- Carries a hold-down roller in an aluminium guide block and sets how hard that roller bears on its rail.
- Roller: bore 20 mm, 25 mm wide, in a pocket 25.2 mm wide.
- The block can be bored from its outer face to the pocket, 44.6 mm, and on into solid metal beyond. Everything is fitted, set and locked from that outer face, and nothing may stand out of it.
- Adjustment wanted: 0.4 mm either way at the roller.
- Load: 0.9 kN across the roller in service, about 1.8 kN in an emergency stop.
- Oil and scale; the setting must hold under press shocks.
- 240 a year.

Setting from one side suggests a stepped pin that passes through the roller and turns in the block at both ends. It is turned from 42CrMo4, with the roller's journal offset by 0.4 mm.

The diameters rise toward the outside. An 18 mm tip, 7 mm long, enters the far seat; the 20 mm journal fills the roller; a 21 mm shank turns in the outer bore. The offset journal reaches 10.4 mm from the axis, just inside the shank's 10.5 mm, so it slides in through the same bore.

A 9 mm hole runs through for an M8 screw, which clamps the tip on the floor of its seat. At 60 mm long, the pin ends 16.8 mm below the outer face, and the screw's head stays sunk. A slot 4 mm wide and 3 mm deep across the end takes a pin spanner.

CAD program (build123d, mm):

```python
"""Eccentric. It turns in the block on both its ends; a screw through it clamps it on the floor of its seat."""

from build123d import *

CLEAR = {4: 4.5, 5: 5.5, 6: 6.6, 8: 9, 10: 11}
LEAD_IN = 0.5
COUNTER_BORE = 20
COUNTER_W = 25
POCKET = (66, COUNTER_W + 0.2, 8.5)
ECCENTRIC_D = 21
THROW = 0.4
ECCENTRIC_TIP = (18, 7)
ECCENTRIC_L = 60
ECCENTRIC_NOTCH = (4, 3)  # width and depth, for a pin spanner
FIT = 0.03
DOWN = (Align.CENTER, Align.CENTER, Align.MAX)


def chamfered(points):
    """Corners (u, v), or (u, v, c) for one that is chamfered by c."""
    out = []
    for k, (u, v, *c) in enumerate(points):
        here = Vector(u, v)
        ends = [here + (Vector(points[n % len(points)][:2]) - here).normalized() * c[0] for n in (k - 1, k + 1)] if c else [here]
        out += [(end.X, end.Y) for end in ends]
    return out


def profile(points, plane=Plane.XZ):
    with BuildSketch(plane) as sketch:
        with BuildLine():
            Polyline(chamfered(points), close=True)
        make_face()
    return sketch.sketch


ECCENTRIC_SHOULDER = ECCENTRIC_TIP[1] + POCKET[1]
ECCENTRIC_PROFILE = [(CLEAR[8] / 2, 0), ((ECCENTRIC_TIP[0] - FIT) / 2, 0, 1), ((ECCENTRIC_TIP[0] - FIT) / 2, ECCENTRIC_TIP[1]), ((ECCENTRIC_D - FIT) / 2, ECCENTRIC_TIP[1]),
                     ((ECCENTRIC_D - FIT) / 2, ECCENTRIC_L, LEAD_IN), (CLEAR[8] / 2, ECCENTRIC_L)]

with BuildPart() as eccentric:
    revolve(profile(ECCENTRIC_PROFILE), Axis.Z)
    with BuildSketch():
        Circle(ECCENTRIC_D)
        with Locations((THROW, 0)):
            Circle((COUNTER_BORE - FIT) / 2, mode=Mode.SUBTRACT)
    extrude(amount=ECCENTRIC_SHOULDER, mode=Mode.SUBTRACT)
    with Locations((0, 0, ECCENTRIC_L)):
        Box(2 * ECCENTRIC_D, *ECCENTRIC_NOTCH, align=DOWN, mode=Mode.SUBTRACT)

result = eccentric.part
```
